In an artificial leg, this part ties a printed nylon foot to the adjustable clamp above it. The datum is the centre of the foot's 30 mm square top face. Below it the foot has room for a stem down to a ledge at 114.7 mm, and an M10 bolt rises through that ledge to 103.5 mm below the datum. Above, the clamp rests on a ball of 22 mm radius centred on the datum, touching from 11.5 mm height up, and tilts 10 degrees each way; its pocket has a roof at 31 mm. Four M8 screws at quarter turns press squarely at 24 mm height, 7.75 mm from the axis, on faces that lean outward by 14 degrees as they rise. The worst moment is 418 N m fore and aft, and the nylon bears 48 MPa. Water from above must escape on the outer side. We need 150 a year.

All of the 418 N m passes through this part, so stem, dome and pyramid are one piece of 42CrMo4 with no joint between them. It is turned, then milled, quenched and tempered to 34 HRC and zinc-flake coated.

The stem is 114 mm long, which keeps its pressure on the nylon to about 15 MPa; half the length would give 59. It tapers from 21 to 16 mm near its tip. Two flats 13 mm apart resist twist, and a flute in each saves weight and keys its epoxy bedding. Where the flutes reach full width the stress is about 630 MPa, against some 930 for the steel.

The inverted pyramid is 18 mm square at its tip, 29 mm up. Its neck is 13.5 mm square with R3 roots. A screw holds the 418 N m with 16.6 kN at 25.2 mm from the datum, but its line passes only 6.1 mm from the neck's centre. That bends the neck with 101 N m, or about 245 MPa; even with half as much again for the notch, the stem stays the critical place. A 10 mm groove down the dome's outer side lets water out. The stem's end is tapped M10 for the bolt.

CAD program (CadQuery, mm):

```python
"""Foot adapter. Stem, square shank, dome and inverted pyramid in one piece; origin at the centre of the dome, in the face that stands on the post."""

from math import radians, sqrt, tan
import cadquery as cq

POST = 30
POST_TOP = 152
STEM_TOP_D, STEM_TIP_D, STEM_END, STEM_FLATS, STEM_BLEND = 21, 16, 38, 13, 3
FLUTE_W, FLUTE_WEB, FLUTE_ENDS = 10, 4, (15, 87)  # a flute in each flat lightens it and keys it; from the shoulder to the centres of its ends
CROWN, CROWN_L = 1, 6  # its end tapers faster, so that its edge doesn't dig in
BOLT_D = 10
BOLT_PITCH = 1.5
BOLT_THREAD, BOLT_CORE, CORE_L = 14, BOLT_D - BOLT_PITCH, 18
PIVOT_Z, DOME_R, DOME_FLAT, FLANGE_D, FLANGE_LOW = POST_TOP, 22, 16.5, 41, 6.5
PYRAMID, PYRAMID_TOP, PYRAMID_BLANK, FLANK, ROOT_Z, ROOT_R, ROOT_W = 18, 29, 24, 14, 17.5, 3, 10
OUTLET_Y, OUTLET_END = 12.5, 8  # a groove in the dome's outer side lets out what drains down the pylon: its floor, and the centre of its end
ROOT_X = PYRAMID / 2 - (PYRAMID_TOP - ROOT_Z) * tan(radians(FLANK))
FLAT_R, DOME_LOW = sqrt(DOME_R**2 - DOME_FLAT**2), sqrt(DOME_R**2 - (FLANGE_D / 2) ** 2)
SET_TURNS = range(0, 360, 90)
LEAD_IN = 0.5


def stem():
    """The adapter's stem, hanging from z = 0: a cone with two flats, blended into its shoulder."""
    tip = STEM_END - POST_TOP
    y = STEM_FLATS / 2
    side = (
        cq.Sketch()
        .polygon([(POST, STEM_BLEND), (POST, 0), (y, 0), (y, 2 * tip), (-y, 2 * tip), (-y, 0), (-POST, 0), (-POST, STEM_BLEND), (POST, STEM_BLEND)])
        .vertices(cq.selectors.BoxSelector((-POST / 2, -1, -1), (POST / 2, 1, 1)))
        .fillet(STEM_BLEND)
    )
    flats = cq.Workplane("YZ").placeSketch(side).extrude(POST, both=True)

    r = STEM_TIP_D / 2
    shoulder = POST / 2 - 1  # its top is sunk in the shank
    section = (
        cq.Sketch()
        .polygon([(0, STEM_BLEND), (shoulder, STEM_BLEND), (shoulder, 0), (STEM_TOP_D / 2, 0), (r, tip + CROWN_L), (r - CROWN, tip), (0, tip), (0, STEM_BLEND)])
        .vertices(cq.selectors.NearestToPointSelector((STEM_TOP_D / 2, 0, 0)))
        .fillet(STEM_BLEND)
    )
    cone = cq.Workplane("XZ").placeSketch(section).revolve(360, (0, 0, 0), (0, 1, 0))
    return cone.intersect(flats)


# one side of the shank, and one flank of the pyramid with its rounded root
side = (
    cq.Workplane("XY")
    .box(POST, 2 * FLANGE_D, POST, centered=(False, True, False))
    .edges("|Y and >Z and <X")
    .fillet(STEM_BLEND)
    .translate((POST / 2, 0, FLANGE_LOW - POST))
)
flank = (
    cq.Workplane("XY")
    .box(ROOT_W, 2 * FLANGE_D, PYRAMID, centered=(False, True, False))
    .edges("|Y and <Z")
    .fillet(ROOT_R)
    .rotate((0, 0, 0), (0, 1, 0), FLANK)
    .translate((ROOT_X, 0, ROOT_Z))
)
flute = (
    cq.Workplane("XZ", origin=(0, -FLUTE_WEB / 2, 0))
    .center(0, -sum(FLUTE_ENDS) / 2)
    .slot2D(FLUTE_ENDS[1] - FLUTE_ENDS[0] + FLUTE_W, FLUTE_W, 90)
    .extrude(STEM_FLATS)
    .edges(">Y")
    .fillet(ROOT_R)
)
outlet = (
    cq.Workplane("XZ", origin=(0, OUTLET_Y, 0))
    .center(0, PYRAMID_TOP)
    .slot2D(2 * (PYRAMID_TOP - OUTLET_END) + ROOT_W, ROOT_W, 90)
    .extrude(-DOME_R)
    .edges("<Y")
    .fillet(ROOT_R)
)

r = PYRAMID_BLANK / 2
dome_mid = (DOME_LOW + DOME_FLAT) / 2
adapter = (
    cq.Workplane("XZ")
    .moveTo(FLANGE_D / 2, DOME_LOW)
    .threePointArc((sqrt(DOME_R**2 - dome_mid**2), dome_mid), (FLAT_R, DOME_FLAT))
    .lineTo(r, DOME_FLAT)
    .lineTo(r, PYRAMID_TOP - LEAD_IN)
    .lineTo(r - LEAD_IN, PYRAMID_TOP)
    .lineTo(0, PYRAMID_TOP)
    .lineTo(0, 0)
    .lineTo(FLANGE_D / 2, 0)
    .close()
    .revolve(360, (0, 0, 0), (0, 1, 0))
)
for turn in SET_TURNS:
    adapter = adapter.cut(side.rotate((0, 0, 0), (0, 0, 1), turn)).cut(flank.rotate((0, 0, 0), (0, 0, 1), turn))
adapter = adapter.union(stem())
adapter = adapter.cut(flute).cut(flute.rotate((0, 0, 0), (0, 0, 1), 180)).cut(outlet)

# M10 for the foot bolt
bolt_end = cq.Workplane("XY", origin=(0, 0, STEM_END - PIVOT_Z))
adapter = adapter.cut(bolt_end.circle(BOLT_D / 2).extrude(BOLT_THREAD))
adapter = adapter.cut(bolt_end.circle(BOLT_CORE / 2).extrude(CORE_L))

result = adapter
```
